A towing pin rises and falls 56 mm, pressed down by a crank; this frame hangs from a plate and holds the drive, guides and springs. Heights are from the crank's axis, distances from the pin's. The plate's underside is at +147. The gearmotor's face is 55 mm ahead, with a 23 mm boss, four M5 screws at ±17 across and ±25 high, and 17 N m at most. The pin's block is 80 mm wide; an 8 mm guide screw on each side travels from +10.5 to -45.5 and must stop it turning. Springs of 20 mm diameter hang 62 mm out on M6 posts at +138.5, pulling 52 N each. Two M8 switches sit on the right, 22 mm ahead, at +16.5 and -51.5, adjustable by 2 mm either way. Another unit swings past 26 mm behind. 300 a year.

One U-shaped sheet can face the gearmotor with its web and guide the block with its cheeks, so two bends fix all these positions to each other. It is 3 mm S235, laser-cut, welded to the plate and zinc-plated. The motor's 17 N m puts about 141 N on each of its four screws by its twist alone. At mid-stroke the 28 mm crank also pushes back with 17 / 0.028 = 607 N, or 152 N a screw, so the two most loaded carry about 259 N each, which is little for an M5.

The U is 98 mm wide outside. That leaves 6 mm each side of the block and 3 mm to the springs. The cheeks end 24 mm behind the pin, clear of the swinging unit.

Only the left slot guides, at 8.4 mm wide. The right one is 11 mm, so the two screws can't jam against each other. Both slots allow 0.5 mm beyond each end of the stroke, so the crank never drives the block into them, yet they still act as stops. The switches sit in short upright slots that let them be set.

The model, in build123d:

```python
"""Pin frame."""

from build123d import *

WALL = 3
PLATE = 6
HEAVY = 8
FIT = 0.2  # play on each side of a guide screw or switch in its slot
DECK_Z = 280
BEAM_Z = DECK_Z - WALL - PLATE  # top face of the plate that the frame hangs from
PIN_STROKE = 56
THROW = PIN_STROKE / 2
FOLLOWER_D = 19
CRANK_Z = 116
BLOCK = (80, 52, 16)
BLOCK_Z = CRANK_Z + THROW - FOLLOWER_D / 2 - BLOCK[2]
GUIDE_Z = BLOCK_Z + BLOCK[2] / 2
POST_Z = 254.5
CHEEK_X, PIN_FRAME_Y, PIN_FRAME_Z = 49, (-55, 24), 52
OVERRUN = 0.5
GUIDE_SLOTS = (8 + 2 * FIT, 11)  # the left one keeps the block from turning, the right one is only a passage
SWITCH_Y = -22
SWITCH_LAP = 2
SWITCH_SET = 4
SWITCH_Z = (BLOCK_Z + BLOCK[2] - SWITCH_LAP, BLOCK_Z - PIN_STROKE + SWITCH_LAP)
WORM_HOLES = [(x, y) for x in (-25, 25) for y in (-17, 17)]
RIGHT = (1, 0, 0)
REAR = (0, 1, 0)
FRONT = (0, -1, 0)
UP = (0, 0, 1)


def facing(point, z=UP, x=None):
    """A place whose z axis points that way."""
    return Plane(point, x_dir=x or (REAR if abs(z[0]) == 1 else RIGHT), z_dir=z).location


def holes(places, d, depth):
    with Locations(*places):
        Hole(d / 2, depth)


def folded(outside, t, radius=None):
    """The section of a folded sheet: the metal lies t deep to the right of the line through these corners."""
    radius, line = radius or t, [Vector(p) for p in outside]
    ways = [(b - a).normalized() for a, b in zip(line, line[1:])]
    normals = [Vector(w.Y, -w.X) for w in ways]
    other = [p + (a + b) * (t / (1 + a.dot(b))) for p, a, b in zip(line, normals[:1] + normals, normals + normals[-1:])]
    with BuildSketch(mode=Mode.PRIVATE) as section:
        Polygon(*other, *line[::-1], align=None)
        for p, q, a, b in zip(line[1:], other[1:], ways, ways[1:]):
            for corner, r in zip((p, q), (radius + t, radius) if a.cross(b).Z < 0 else (radius, radius + t)):
                fillet(section.vertices().sort_by_distance(corner)[0], r)
    return section.sketch


CLEAR = {3: 3.4, 4: 4.5, 5: 5.5, 6: 6.6, 8: 9}

(front, back), slot = PIN_FRAME_Y, 8 + 2 * FIT
with BuildPart() as frame:
    with BuildSketch(Plane.XY.offset(PIN_FRAME_Z - CRANK_Z)):
        add(folded([(CHEEK_X, back), (CHEEK_X, front), (-CHEEK_X, front), (-CHEEK_X, back)], WALL))
    extrude(amount=BEAM_Z - HEAVY - PIN_FRAME_Z)
    for side, width in zip((-1, 1), GUIDE_SLOTS):
        with BuildSketch(Plane.YZ):  # the slot's ends are the pin's stops
            with Locations((0, GUIDE_Z - THROW - CRANK_Z)):
                SlotOverall(PIN_STROKE + 8 + 2 * OVERRUN, width, rotation=90)
            with Locations((0, POST_Z - CRANK_Z)):
                Circle(3.1)
        extrude(amount=side * CHEEK_X, mode=Mode.SUBTRACT)
    with BuildSketch(Plane.YZ.offset(CHEEK_X)):
        with Locations(*[(SWITCH_Y, z - CRANK_Z) for z in SWITCH_Z]):
            SlotCenterToCenter(SWITCH_SET, slot, rotation=90)
    extrude(amount=-WALL, mode=Mode.SUBTRACT)
    holes([facing((0, front, 0), FRONT)], 24, WALL)
    holes([facing((x, front, z), FRONT) for z, x in WORM_HOLES], CLEAR[5], WALL)

result = frame.part
```
